We need 600 a year of the crosswise member in a cart's deck frame, three to a cart. It spans the 540 mm between two side members, 60 mm high, and is flush with them above and below.

Measure from its mid-length and mid-height. At each end a bracket holds it by two M6 screws, 15 mm from the end and 15 mm above and below the middle, on either upright face. Two of the three pass the deck's load to a central post: two M6 screws from below, 15 mm left and right of the middle. The third lies just behind the members' ends. It carries a plate on top, and hangers and brackets below and behind, at places that vary with the options. Its ends hold plastic covers by pegs for 6.8 mm holes, 8 mm deep, 15 mm above and below the middle.

A member at the post carries half of 1,180 N, fed in equally at its ends. Indoors, sometimes damp.

Fixing points that vary with the options rule out drilled holes, so I take stock slotted profile, 30 x 60 mm, for M6 slot nuts. Its slots lie 15 mm above and below the middle on both upright faces, and along the centre of top and bottom. That covers every screw named. Its two 6.8 mm cores take the covers' pegs as they are.

I stand it on edge. Each end brings 295 N, 255 mm from the nearest post screw: 75 N·m. With a section modulus of about 7,500 mm³ that is 10 MPa, and the end sinks about 0.1 mm. Laid flat it would be about a quarter as stiff, and would not match the side members' height.

The piece is sawn square to 540 mm from 6063-T6 and anodised against damp. Nothing is drilled or tapped, so one part serves all three places.

The part in build123d (millimetres):

```python
"""Cross rail. It runs along z from one end at z = 0, so its mid-length is at z = 270; x is its height, from the middle."""

from functools import cache
from build123d import *

CELL, SLOT, LIP = 30, 8.2, 2.1
SLOT_ROOM, SLOT_SHOULDER, SLOT_DEPTH = 16.5, 5, 9
CORE_HOLE, CORNER_HOLE, CORNER_HOLE_AT, PROFILE_R = 6.8, 3.6, 11.6, 2
END_THREAD = 20
DECK_W = 600
CROSS_L = DECK_W - 2 * CELL
CUT = Mode.SUBTRACT
ON_BASE = (Align.CENTER, Align.CENTER, Align.MIN)


def seat(origin, z, x=None):
    """The place at origin whose z axis, and x axis if given, point as named."""
    return Location(Plane(origin, x_dir=x, z_dir=z))


def bore(d, origin, way, length, mode=CUT):
    with Locations(seat(origin, way)):
        Cylinder(d / 2, length, align=ON_BASE, mode=mode)


def cells(count):
    return [(k - (count - 1) / 2) * CELL for k in range(count)]


@cache
def profile_section(count):
    """30 x 30, 30 x 60 or 30 x 90, wide along x."""
    face, floor = CELL / 2, SLOT_ROOM / 2 - (SLOT_DEPTH - SLOT_SHOULDER)
    half = [(SLOT / 2, face + 1), (SLOT / 2, face - LIP), (SLOT_ROOM / 2, face - LIP), (SLOT_ROOM / 2, face - SLOT_SHOULDER), (floor, face - SLOT_DEPTH)]
    void = [(4.6, 12.8), (4.6, 9), (8.8, 4.8)]
    with BuildSketch() as section:
        RectangleRounded(count * CELL, CELL, PROFILE_R)
        xs = cells(count)
        for x, turn in [(x, turn) for x in xs for turn in (0, 180)] + [(xs[0], 90), (xs[-1], -90)]:
            with Locations(Location((x, 0), turn)):
                Polygon(*half, *[(-u, v) for u, v in half[::-1]], align=None, mode=CUT)
        with Locations([(x, 0) for x in xs]):
            Circle(CORE_HOLE / 2, mode=CUT)
        with GridLocations(2 * (xs[-1] + CORNER_HOLE_AT), 2 * CORNER_HOLE_AT, 2, 2):
            Circle(CORNER_HOLE / 2, mode=CUT)
        side = void + [(u, -v) for u, v in void[::-1]]
        for x in xs[:-1]:
            with Locations((x + CELL / 2, 0)):
                Polygon(*side, *[(-u, v) for u, v in side[::-1]], align=None, mode=CUT)
    return section.sketch


count = 2
length = CROSS_L
threads = ()

with BuildPart() as rail:
    extrude(profile_section(count), length, dir=(0, 0, 1))
    for z in threads:
        for x in cells(count):
            bore(8, (x, 0, z), (0, 0, -1 if z else 1), END_THREAD)

result = rail.part
```
